Job: carry the wire reel of a welding robot beside its turret.

All positions are from the middle of the turret's mounting pad, seen facing it.
- Pad: 92 wide, 56 high, four M8 threads at 60 × 26 mm.
- Reel spindle: foot 44 across, standing 68 mm out from the pad, 6 mm right and 168 mm up. One M12 screw enters it from behind.
- Reel: 270 mm across, 100 wide, its inner cheek 77 mm out. With hub and wire it weighs 16.4 kg.
- An arm for the wire's guide is screwed on from the turret's side by two M8, 20 mm left and right, 120 mm up.

Someone may pull outward on the reel's top edge with 300 N. Spatter and dust; 400 a year. The bracket must come off with the reel still on it.

Pad and spindle face lie in parallel planes, 68 mm apart, so one strip with two opposite bends joins them. It is laser-cut from 8 mm S235, 90 wide to suit the pad, and painted.

The worst place is the upper row of foot screws. The pull acts 290 mm above it, and the reel's weight 127 mm out from the pad: 300 × 0.290 + 161 × 0.127 = 107 N m. Across the two 9 mm holes the section modulus is 72 × 8² / 6 = 768 mm³, which gives 140 MPa against a yield of 235.

- **Step:** 60 mm, with 12 mm inside radii as the press's dies give them.
- **Knee:** 58 mm up, above the foot screws. The reel's rim ends 33 mm up, so a key reaches all four with the reel on.
- **Guide arm:** two M8 threads straight through the plate, so it needs no nuts.
- **Corners:** rounded to 8 mm at both ends.

The part in CadQuery (millimetres):

```python
"""Reel bracket."""

import math
import cadquery as cq

METRIC = {3: (0.5, 3.4, 5.5, 2.5, 6), 4: (0.7, 4.5, 7, 3, 8), 5: (0.8, 5.5, 8.5, 4, 9.5), 6: (1, 6.6, 10, 5, 11),
          8: (1.25, 9, 13, 6, 14.5), 10: (1.5, 11, 16, 8, 17.5), 12: (1.75, 13.5, 18, 10, 20)}


class Bolts:
    """A set of screws: thread, length, the thickness that they clamp, and where they stand on their face."""

    def __init__(self, d, length, grip, spots):
        self.d, self.length, self.grip, self.spots = d, length, grip, spots

    @property
    def clearance(self):
        return METRIC[self.d][1]


def grid(across, up):
    """The four corners of a rectangle."""
    return [(u * across / 2, v * up / 2) for u, v in ((1, 1), (-1, 1), (-1, -1), (1, -1))]


TURRET_REEL, TURRET_REEL_PAD = cq.Vector(70, -138, 260), (92, 56)
REEL_FOOT = Bolts(8, 20, 8, grid(60, 26))
REEL_AT = cq.Vector(76, -215, 428)
REEL_STAND, REEL_BRACKET_WIDE, REEL_BRACKET_THICK, REEL_KNEE = 9, 90, REEL_FOOT.grip, 318
SPINDLE_SCREW = Bolts(12, 25, REEL_BRACKET_THICK, [(0, 0)])
LINER_SCREWS = Bolts(8, 12, 5, [(-20, 120), (20, 120)])
SHEET_CORNER = 8


def bend_radius(thick):
    """Inside, as the press brake's dies give it."""
    return thick if thick <= 3 else math.ceil(1.5 * thick)


def bend_edges(*places):
    """The edges across the sheet at the given (y, z)."""
    return lambda e: any(math.hypot(e.Center().y - y, e.Center().z - z) < 0.01 for y, z in places)


REEL_STEP = TURRET_REEL.y - REEL_AT.y - REEL_STAND - REEL_BRACKET_THICK
REEL_AXIS = (REEL_AT.x - TURRET_REEL.x, REEL_AT.z - TURRET_REEL.z)

t = REEL_BRACKET_THICK
low, high = -TURRET_REEL_PAD[1] / 2, REEL_AXIS[1] + 40
knee = REEL_KNEE - TURRET_REEL.z
near, far = knee - t / 2, knee + t / 2

bracket = (
    cq.Workplane("YZ")
    .polyline([(low, 0), (far, 0), (far, REEL_STEP), (high, REEL_STEP),
               (high, REEL_STEP + t), (near, REEL_STEP + t), (near, t), (low, t)])
    .close()
    .extrude(REEL_BRACKET_WIDE / 2, both=True)
)
bracket = bracket.edges("|X").filter(bend_edges((near, t), (far, REEL_STEP))).fillet(bend_radius(t))
bracket = bracket.edges("|X").filter(bend_edges((far, 0), (near, REEL_STEP + t))).fillet(bend_radius(t) + t)
bracket = bracket.edges("|Z").edges("<Y or >Y").fillet(SHEET_CORNER)

bracket = (
    bracket
    .copyWorkplane(cq.Workplane("XY", origin=(0, 0, t)))
    .pushPoints(REEL_FOOT.spots)
    .hole(REEL_FOOT.clearance, t)
    .copyWorkplane(cq.Workplane("XY", origin=(*REEL_AXIS, REEL_STEP + t)))
    .pushPoints(SPINDLE_SCREW.spots)
    .hole(SPINDLE_SCREW.clearance, t)
    .copyWorkplane(cq.Workplane("XY", origin=(0, 0, REEL_STEP + t)))
    .pushPoints(LINER_SCREWS.spots)
    .hole(LINER_SCREWS.d, t)
)

result = bracket
```
